Closing a greased bearing hub on a robot's elbow rocker is this part's job, along with holding the outer bearing ring in place. Measured inward from the hub's face, which is 137 mm across: the bore is 90 H7, and the outer ring of a 30210 bearing ends 20.25 deep, with a laminated shim on it, 0.5 mm thick and peeled to suit each hub. The bearing's cage stands out of that ring and needs 85 mm clear. A lock nut, 74 across its washer's tabs, lies between 14.25 and 3.25 deep, and the pin's end is 2 mm deep. The face has six M6 threads, 14 deep, on a 113 circle. Side load stays under 1 kN. Dust is constant; 300 a year.

The cap reaches down to the ring without touching anything that turns. Its spigot is 89.85 mm across and 19.75 long, ending exactly on the shim. The mouth is opened to 85 for the cage, which leaves a wall 2.4 mm thick, chamfered 0.8 mm outside, to press on the ring. Past the cage, the hollow narrows to 78, clear of the washer's tabs.

The closed flange is 136 across and 10 thick. Six M6 heads are sunk 6 mm into it, leaving 4 under them, plenty for 1 kN shared by six.

An O-ring keeps grease in and dust out. Its groove is 86 across, so a 2.5 mm cord is squeezed to 2 in the bore.

Every surface except the screw holes is round, so it is turned from C45 and drilled on the mill. The outside is painted.

The part in CadQuery (millimetres):

```python
"""Crank cap."""

import cadquery as cq

LEAD_IN = 0.8
CLEAR = {3: 3.4, 4: 4.5, 5: 5.5, 6: 6.6, 8: 9, 10: 11, 12: 13.5, 16: 18, 20: 22}
SINK = {5: 9.5, 6: 11, 8: 14, 10: 17.5, 12: 19.5}
EYE_GAP = 3
# taper roller bearing 30210
outer, wide, cup, cage = 90, 21.75, 17, 85
length, boss = 80, 140
CONE_AT = 14
SLEEVE_L = 10
CAGE_ROOM = 5
SHIM_T = 0.5
CAP_T = 10

stack_end = CONE_AT + 2 * wide + SLEEVE_L  # Where the outer bearing ends.
cup_depth = EYE_GAP + length - (stack_end - wide + cup)
mouth = cup_depth - SHIM_T

flange = (boss - 4) / 2
spigot = (outer - 0.15) / 2
groove, land, groove_end = (outer - 4) / 2, 4, 7.4
nut_room = outer / 2 - 6

# The hollow of the cap: for the bearing's cage, then for the nut.
profile = [
    (0, -CAP_T),
    (flange - LEAD_IN, -CAP_T),
    (flange, -CAP_T + LEAD_IN),
    (flange, -LEAD_IN),
    (flange - LEAD_IN, 0),
    (spigot, 0),
    (spigot, land),
    (groove, land),
    (groove, groove_end),
    (spigot, groove_end),
    (spigot, mouth - LEAD_IN),
    (spigot - LEAD_IN, mouth),
    (cage / 2, mouth),
    (cage / 2, mouth - CAGE_ROOM),
    (nut_room, mouth - CAGE_ROOM),
    (nut_room, 0),
    (0, 0),
]

cap = cq.Workplane("XZ").polyline(profile).close().revolve(360, (0, 0), (0, 1))

# Clearance holes, counterbored from the outer face
cap = (
    cap.faces("<Z")
    .workplane(origin=(0, 0, -CAP_T))
    .polarArray((outer + boss) / 4 - 1, 30, 360, 6)
    .cboreHole(CLEAR[6], SINK[6], CAP_T - 4)
)

result = cap
```
